- Right side member of a 0.8 kg toy car; it joins wheel gearbox, arm bracket and rear frame.
- Datum: floor under the wheel axle; x rearward, y outboard, z up.
- Gearbox: outer wall at y 62.5, underside at z 21.5, lower outer edge rounded 2.5 mm, x -12 to 83.5. An 8.6 mm bearing passes outward at x 0, z 32.5. From below it takes ST2.9 screws at x 23 and 36.5 and a rivet with 4.4 mm barbs at x 58.5, all at y 55.
- Arm bracket: face at y 62.5, ST2.2 screws at x -15.2, z 27 and 36.5.
- Cross beam: end at y 62.5, x 126 to 148, z 19.5 to 27.5; M3 threads at x 130 and 144, z 23.5. A post stands outside it, its inner face at y 64.5.
- Tyre's inner face: y 67.
- Loads: 3.6 N at a held tyre; a child's grip pushes the wheel inboard.
- Dry rooms; 30,000 a year.

The gearbox needs a wall beside it and a floor under it, so I bend an angle from 2 mm S235 strip: a web 22.5 mm high and 172 mm long, with a 15 mm ledge. It's stamped, bent and painted. The inside bend radius is 2 mm, which the gearbox's 2.5 mm edge clears.

The ledge stops short of both ends, with a 2 mm wide relief at each end of the bend. There the web is only 17.5 mm high, and a push on the wheel would bend it about its 2 mm thickness. So the ledge runs on as a 9 mm wide toe to x 126, where it butts against the cross beam and takes that push in compression.

Holes are 8.8 mm for the bearing, 3.4 for M3, 3.2 and 2.4 for the tapping screws, and 4.5 so that the rivet's barbs pass. A further 5.9 mm hole at x 143, z 37 stays empty on this side.

The part in FreeCAD (millimetres):

```python
"""Right rail."""

import math
import FreeCAD as App
import Part
from FreeCAD import Vector

RIGHT, LEFT = 1, -1
PLAY = 0.2  # of moulded running fits, on the diameter
SMALL_CLEAR = 2.4
LARGE_CLEAR = 3.2
M3_CLEAR = 3.4
FRAME_Z, RAIL_TOP, RAIL_T, RAIL_Y = 19.5, 42, 2, 64.5
RAIL_FRONT, RAIL_BEND_R, RAIL_CORNER_R = -24, 2, 1.5
LEDGE_X, LEDGE_W, LEDGE_HOLE_Y = (-10, 123), 15, 55
BEAM_W, BEAM_T, BEAM_X, BEAM_SCREWS = 22, 8, 137, 14
RAIL_REAR = BEAM_X + BEAM_W / 2
TOE_X, TOE_Y = BEAM_X - BEAM_W / 2, 58.5  # the ledge's toe butts against the cross beam and takes a push on the wheel's side
BEAM_Z = FRAME_Z + BEAM_T / 2
BEAM_SCREW_X = (BEAM_X - BEAM_SCREWS / 2, BEAM_X + BEAM_SCREWS / 2)
WHEEL_R = 32.5
AXLE_D = 5.4
CASE_BEARING = 8.6
CASE_FEET = (23, 36.5)
CASE_RIVET = 58.5
RIVET_D = 3.6
PIVOT_X = 131
PIVOT_Z = 67.5
LIFT_MODULE = 0.8
LIFT_TEETH = 72
LIFT_PINION_TEETH = 10
OUTPUT_X = 143
OUTPUT_Z = PIVOT_Z - math.sqrt((LIFT_MODULE * (LIFT_TEETH + LIFT_PINION_TEETH) / 2) ** 2 - (OUTPUT_X - PIVOT_X) ** 2)
HINGE_X = -37
BRACKET_SCREW_X = 21.8
BRACKET_SCREWS = (27, 36.5)


def oblong(x0, x1, z0, z1, radius=0):
    """A block as thick as the rail, in the rail's place, with its corners rounded."""
    block = Part.makeBox(x1 - x0, RAIL_T, z1 - z0, Vector(x0, RAIL_Y - RAIL_T, z0))
    if radius:
        block = block.makeFillet(radius, [e for e in block.Edges if e.BoundBox.YLength > RAIL_T / 2])
    return block


def upright_edges(shape, y):
    """The edges along z at this y."""
    return [e for e in shape.Edges if e.BoundBox.ZLength > RAIL_T / 2 and abs(e.CenterOfMass.y - y) < 0.1]


RAIL_HOLES = [(0, WHEEL_R, CASE_BEARING + PLAY), (OUTPUT_X, OUTPUT_Z, AXLE_D + 0.5), *[(x, BEAM_Z, M3_CLEAR) for x in BEAM_SCREW_X], *[(HINGE_X + BRACKET_SCREW_X, z, SMALL_CLEAR) for z in BRACKET_SCREWS]]
LEDGE_HOLES = [(CASE_RIVET, RIVET_D + 0.9), *[(x, LARGE_CLEAR) for x in CASE_FEET]]
RELIEF_W, RELIEF_R, RELIEF_Z = 2, 0.8, FRAME_Z + RAIL_T + RAIL_BEND_R + 1
side = RIGHT

outer = RAIL_BEND_R + RAIL_T
rail = oblong(RAIL_FRONT, RAIL_REAR, FRAME_Z, RAIL_TOP, RAIL_CORNER_R)
rail = rail.cut(oblong(LEDGE_X[0] - RELIEF_W, LEDGE_X[1] + RELIEF_W, FRAME_Z - 1, FRAME_Z + outer))
for x in (LEDGE_X[0] - RELIEF_W, LEDGE_X[1]):
    rail = rail.cut(oblong(x, x + RELIEF_W, FRAME_Z - 1, RELIEF_Z, RELIEF_R))
for x, z, d in RAIL_HOLES:
    rail = rail.cut(Part.makeCylinder(d / 2, RAIL_T + 2, Vector(x, RAIL_Y - RAIL_T - 1, z), Vector(0, 1, 0)))

# the ledge under the wheel drive
bend = Vector(LEDGE_X[0], RAIL_Y - outer, FRAME_Z + outer)
slant = Vector(0, math.sqrt(0.5), -math.sqrt(0.5))
p1 = Vector(LEDGE_X[0], RAIL_Y - LEDGE_W, FRAME_Z)
p2 = bend + Vector(0, 0, -outer)
p3 = bend + Vector(0, outer, 0)
p4 = bend + Vector(0, RAIL_BEND_R, 0)
p5 = bend + Vector(0, 0, -RAIL_BEND_R)
p6 = p1 + Vector(0, 0, RAIL_T)
profile = Part.Wire([
    Part.LineSegment(p1, p2).toShape(),
    Part.Arc(p2, bend + slant * outer, p3).toShape(),
    Part.LineSegment(p3, p4).toShape(),
    Part.Arc(p4, bend + slant * RAIL_BEND_R, p5).toShape(),
    Part.LineSegment(p5, p6).toShape(),
    Part.LineSegment(p6, p1).toShape(),
])
ledge = Part.Face(profile).extrude(Vector(LEDGE_X[1] - LEDGE_X[0], 0, 0))
toe = Part.makeBox(TOE_X - LEDGE_X[1], TOE_Y - (RAIL_Y - LEDGE_W), RAIL_T, Vector(LEDGE_X[1], RAIL_Y - LEDGE_W, FRAME_Z))
ledge = ledge.fuse(toe).removeSplitter()
ledge = ledge.makeFillet(RELIEF_R, upright_edges(ledge, TOE_Y))
ledge = ledge.makeFillet(RAIL_CORNER_R, upright_edges(ledge, RAIL_Y - LEDGE_W))
for x, d in LEDGE_HOLES:
    ledge = ledge.cut(Part.makeCylinder(d / 2, RAIL_T + 2, Vector(x, LEDGE_HOLE_Y, FRAME_Z - 1)))

part = rail.fuse(ledge).removeSplitter()
if side == LEFT:
    part = part.mirror(Vector(0, 0, 0), Vector(0, 1, 0))

result = part
Part.show(result)
```
